- Half of the rectangular base ring of a model submarine's tower. An identical twin, turned half round about the point (12, 16), completes it.
- Datum: a corner pin at (0, 0), in mm, seen from above.
- Pins from the layer above, 8 mm higher: (0, 0), (0, 32) and (16, 0).
- Pins from below: (0, 8) and (0, 16) on one copy, (0, 16) on the other.
- Pins: 4.9 mm shank, 6 mm collar 0.8 mm high on the joint plane, 5.7 mm lips that catch 7.1 mm beyond it. Joint planes lie 4 mm above and below mid-thickness.
- The middle of the ring stays open.
- The tower is a natural handle: the whole model, 300 g, may hang from it.
- Two needed a year. They come apart by hand.

The pins lie on two sides of a rectangle, so the piece is an L: one leg of 32 mm and one of 16 mm between hole centres. The short leg ends at 19.7 mm. The twin's long leg begins at 20.3, so the ring closes with a 0.6 mm gap.

I put pin holes at every 8 mm, seven in all, though the two copies need only five places. Each is 4.85 mm with counterbores of 6.2 x 0.8 mm on both faces, so either copy takes pins from above or below. At 7.8 mm thickness the lips catch in the far counterbore.

The legs are 7.4 mm wide with faces sunk 0.5 mm between the holes. Three newtons is little for that section.

It is printed flat in resin, with the holes upright and the layers running along both legs. The holes are then reamed.

The model, in FreeCAD:

```python
"""Tower beam."""

import math
import FreeCAD as App
import Part
from FreeCAD import Vector

P = 8  # hole and stud pitch
BEAM_W = 7.4
BEAM_T = 7.8
HOLE_D = 4.85
RECESS_D, RECESS_DEPTH = 6.2, 0.8  # counterbore for a pin's collar and lips
RING_D, WEB_W, WEB_SINK = 7.1, 5.4, 0.5  # sunk web between the holes


def cylinder(d, spot, start, end):
    """An upright cylinder from start to end."""
    return Part.makeCylinder(d / 2, end - start, Vector(spot[0], spot[1], start))


def pin_hole(spot):
    floor, top = BEAM_T / 2 - RECESS_DEPTH, BEAM_T / 2 + 0.1
    return [
        cylinder(HOLE_D, spot, -top, top),
        cylinder(RECESS_D, spot, floor, top),
        cylinder(RECESS_D, spot, -top, -floor),
    ]


def along(a, b):
    """The holes from a to b, one pitch apart."""
    steps = round(math.dist(a, b) / P)
    return [tuple(u + (v - u) * k / steps for u, v in zip(a, b)) for k in range(steps + 1)]


def bars(long, short, width):
    """Plan of the beam: two legs with round ends, which meet at the origin."""
    r = width / 2
    y, x = long[1][1], short[1][0]
    c = r * math.sqrt(0.5)
    edges = [
        Part.Arc(Vector(-r, 0, 0), Vector(-c, -c, 0), Vector(0, -r, 0)),
        Part.LineSegment(Vector(0, -r, 0), Vector(x, -r, 0)),
        Part.Arc(Vector(x, -r, 0), Vector(x + r, 0, 0), Vector(x, r, 0)),
        Part.LineSegment(Vector(x, r, 0), Vector(r, r, 0)),
        Part.LineSegment(Vector(r, r, 0), Vector(r, y, 0)),
        Part.Arc(Vector(r, y, 0), Vector(0, y + r, 0), Vector(-r, y, 0)),
        Part.LineSegment(Vector(-r, y, 0), Vector(-r, 0, 0)),
    ]
    return Part.Face(Part.Wire([e.toShape() for e in edges]))


def beam(long, short, pins):
    """Holes run along Z."""
    body = bars(long, short, BEAM_W).extrude(Vector(0, 0, BEAM_T))
    body.translate(Vector(0, 0, -BEAM_T / 2))

    height = WEB_SINK + 1
    web = bars(long, short, WEB_W).extrude(Vector(0, 0, height))
    web = web.cut([cylinder(RING_D, spot, -1, height + 1) for spot in pins])
    floor = BEAM_T / 2 - WEB_SINK
    for z in (-floor - height, floor):  # lower face, upper face
        body = body.cut(web.translated(Vector(0, 0, z)))

    for spot in pins:
        body = body.cut(pin_hole(spot))
    return body.removeSplitter()


long, short = ((0, 0), (0, 4 * P)), ((0, 0), (2 * P, 0))

result = beam(long, short, along(*long) + along(*short)[1:])
Part.show(result)
```
